Give the moving handle of a rivet gun a comfortable cover for its lowest 90 mm. The steel under it is a channel 19.2 mm wide and 11 mm deep, with 5 mm corners at the back, which bows outwards on a 260 mm radius. Its open edges carry 0.6 mm barbs about 12 and 25 mm from the end. Hands press with up to 550 N, often oily, and the cover must not creep off.

The tool is held shut by a wire loop, 24.4 mm wide inside, that swings over the handle's tip. It hinges on the fixed handle, level with the moving steel's end and 36 mm in front of that steel's back, and the middle of its bow's wire swings on a 39.4 mm radius. Its 1.6 mm bow rests on the cover's back about 5 mm above the steel's end, pressed by about 4 N, and must not slide off by itself. Squeezing the handle moves the tip 3.5 mm and must free it. The need is 50,000 a year, at low cost.

A soft sleeve stretched over the steel needs no glue. I mould it in TPE over a core 0.25 mm smaller a side than the channel, and the barbs bite into its inside. The core follows the handle's gentle bow, and the soft sleeve is stripped off it while warm.

The side and front walls are 2 mm or a little more. The sleeve is moulded 22.8 mm wide and stretches to about 23.2 mm on the steel, which leaves the wire loop 0.6 mm a side. The back thickens towards the top, where the palm bears. The outside has 1° of draft from its middle, so two mould halves open cleanly.

Below the steel's end the cover runs on as a rounded tongue, 17 mm wide, that curls out past the line of the back. The loop's bow rests just above it and can't slip over until the handle is squeezed. The tongue is cored from inside, 3.5 x 10 mm and 10 mm deep, so that it doesn't sink as it cools.

The model, in FreeCAD:

```python
"""Lever grip, placed as in the tool: z runs up the handle, x out towards its back. The steel's end is at x = 58.1, z = 14.2, at its back."""

import FreeCAD as App
import Part
from FreeCAD import Vector
from math import cos, degrees, prod, radians, sin, tan

BEND_R = 5  # outside; 1.5 thicknesses inside, for C45
LEVER_W = 19.2
BOW_R, BOW_X, BOW_Z = 260, 59, 36  # the arc of the web under the grip, and its outermost point
BOW_CENTRE = (BOW_X - BOW_R, BOW_Z)
BOW_END = -4.8  # angle on that arc at which the steel ends, on the grip's floor
LEVER_DEPTH = 11
GRIP_WALL = 2
GRIP_DRAFT = 1
GRIP_EDGE_R = 1.8
GRIP_NIP = 0.25  # a side: the grips are stretched over the steel
SLEEVE_WALL = 1.8
SLEEVE_FLARE = [(2, SLEEVE_WALL), (9, 2.5), (17, 3.8)]  # angle on the lever's arc, and the wall at its back
SLEEVE_END = -5.6  # angle on the lever's arc
SLEEVE_STEPS = 20  # between the sections of the loft
SLEEVE_MOUTH, SLEEVE_SLANT = (46, 97.5), 28
TONGUE, TONGUE_W, TONGUE_R = [(51, 0), (62, 1), (61, 9), (58, 14), (49, 14)], 17, 3.5
TONGUE_CORE = (3.5, 10, 10)  # cored out from inside


def polar(centre, radius, angle):
    return centre[0] + radius * cos(radians(angle)), centre[1] + radius * sin(radians(angle))


def corner_sides(corners, i):
    """Unit vectors from a corner towards the one before and the one after."""
    before = (corners[i - 1] - corners[i]).normalize()
    after = (corners[(i + 1) % len(corners)] - corners[i]).normalize()
    return before, after


def inset(corners, distance):
    """The corners of a polygon whose sides are all moved inward."""
    moved = []
    for i, corner in enumerate(corners):
        before, after = corner_sides(corners, i)
        moved.append(corner + (before + after) * (distance / sin(before.getAngle(after))))
    return moved


def rounded(corners, radii):
    """The edges of a polygon in order, each side followed by the arc at its end; radius 0 leaves a corner sharp."""
    bends = []
    for i, (corner, radius) in enumerate(zip(corners, radii)):
        if radius == 0:
            bends.append([corner])
            continue
        before, after = corner_sides(corners, i)
        half = before.getAngle(after) / 2
        inward = (before + after).normalize()
        bends.append([
            corner + before * (radius / tan(half)),
            corner + inward * (radius / sin(half) - radius),
            corner + after * (radius / tan(half)),
        ])
    edges = []
    for i, bend in enumerate(bends):
        edges.append(Part.LineSegment(bends[i - 1][-1], bend[0]).toShape())
        if len(bend) == 3:
            edges.append(Part.Arc(*bend).toShape())
    return edges


def bow_plane(angle):
    """A cross-section of the lever's bow; its x runs outward from the web's back."""
    x, z = polar(BOW_CENTRE, BOW_R, angle)
    return App.Placement(Vector(x, 0, z), App.Rotation(Vector(0, 1, 0), -angle))


def sleeve_back(angle):
    """The wall at the sleeve's back: a cubic through the walls at its end and along its flare."""
    walls = [(SLEEVE_END, SLEEVE_WALL), *SLEEVE_FLARE]
    return sum(wall * prod((angle - b) / (a - b) for b, _ in walls if b != a) for a, wall in walls)


def grip_section(x0, x1, width, r0, r1, draft=GRIP_DRAFT):
    """From x0 to x1, with corner radii r0 and r1; both faces fall away from the parting at y = 0."""
    half = width / 2
    lean = half * tan(radians(draft))
    corners = [
        Vector(x0 + lean, half, 0),
        Vector(x0, 0, 0),
        Vector(x0 + lean, -half, 0),
        Vector(x1 - lean, -half, 0),
        Vector(x1, 0, 0),
        Vector(x1 - lean, half, 0),
    ]
    return Part.Wire(rounded(corners, [r0, 0, r0, r1, 0, r1]))


def mouth_plane(at, slant):
    return App.Placement(Vector(at[0], 0, at[1]), App.Rotation(Vector(0, 1, 0), -slant))


def half_tongue():
    """The tongue from the parting at y = 0 to its side at -y."""
    height = TONGUE_W / 2
    lean = height * tan(radians(GRIP_DRAFT))
    corners = [Vector(x, 0, z) for x, z in TONGUE]
    side_corners = [corner + Vector(0, -height, 0) for corner in inset(corners, lean)]
    parting = rounded(corners, [TONGUE_R] * len(corners))
    side = rounded(side_corners, [TONGUE_R - lean] * len(corners))

    faces = [Part.Face(Part.Wire(parting)), Part.Face(Part.Wire(side))]
    for i, (a, b) in enumerate(zip(parting, side)):
        a0, a1 = a.valueAt(a.FirstParameter), a.valueAt(a.LastParameter)
        b0, b1 = b.valueAt(b.FirstParameter), b.valueAt(b.LastParameter)
        if i % 2 == 0:
            faces.append(Part.Face(Part.makePolygon([a0, a1, b1, b0, a0])))
        else:
            turn = degrees(a.LastParameter - a.FirstParameter)
            faces.append(Part.LineSegment(a0, b0).toShape().revolve(a.Curve.Center, Vector(0, -1, 0), turn))
    solid = Part.Solid(Part.Shell(faces))
    end = min(solid.Faces, key=lambda face: face.CenterOfMass.y)
    return solid.makeFillet(TONGUE_R - 1, end.Edges)


def lever_grip_form():
    step = (SLEEVE_FLARE[-1][0] - SLEEVE_END) / SLEEVE_STEPS
    sections = []
    for angle in [SLEEVE_END + i * step for i in range(SLEEVE_STEPS + 1)]:
        section = grip_section(
            -LEVER_DEPTH - GRIP_WALL, sleeve_back(angle), LEVER_W + 2 * SLEEVE_WALL, GRIP_WALL, BEND_R
        )
        section.Placement = bow_plane(angle)
        sections.append(section)
    sleeve = Part.makeLoft(sections, True, False, False, 8)
    bottom = min(sleeve.Faces, key=lambda face: face.CenterOfMass.z)
    sleeve = sleeve.makeFillet(GRIP_EDGE_R, bottom.Edges)
    above_mouth = Part.makeBox(100, 100, 50, Vector(-50, -50, 0))
    above_mouth.Placement = mouth_plane(SLEEVE_MOUTH, SLEEVE_SLANT)

    half = half_tongue()
    tongue = half.fuse(half.mirror(Vector(0, 0, 0), Vector(0, 1, 0)))
    return sleeve.cut(above_mouth).fuse(tongue)


def lever_grip_core():
    x0, x1 = -LEVER_DEPTH + GRIP_NIP, -GRIP_NIP
    half = LEVER_W / 2 - GRIP_NIP
    corners = [Vector(x0, -half, 0), Vector(x1, -half, 0), Vector(x1, half, 0), Vector(x0, half, 0)]
    bend_r = BEND_R - GRIP_NIP
    section = Part.Face(Part.Wire(rounded(corners, [0, bend_r, bend_r, 0])))
    section.Placement = bow_plane(BOW_END)
    lever = section.revolve(
        Vector(BOW_CENTRE[0], 0, BOW_CENTRE[1]), Vector(0, -1, 0), SLEEVE_FLARE[-1][0] - BOW_END
    )
    tongue_core = Part.makeBox(
        *TONGUE_CORE, Vector(-0.5 - TONGUE_CORE[0], -TONGUE_CORE[1] / 2, -TONGUE_CORE[2])
    )
    tongue_core.Placement = bow_plane(BOW_END)
    return lever.fuse(tongue_core)


result = lever_grip_form().cut(lever_grip_core())
Part.show(result)
```
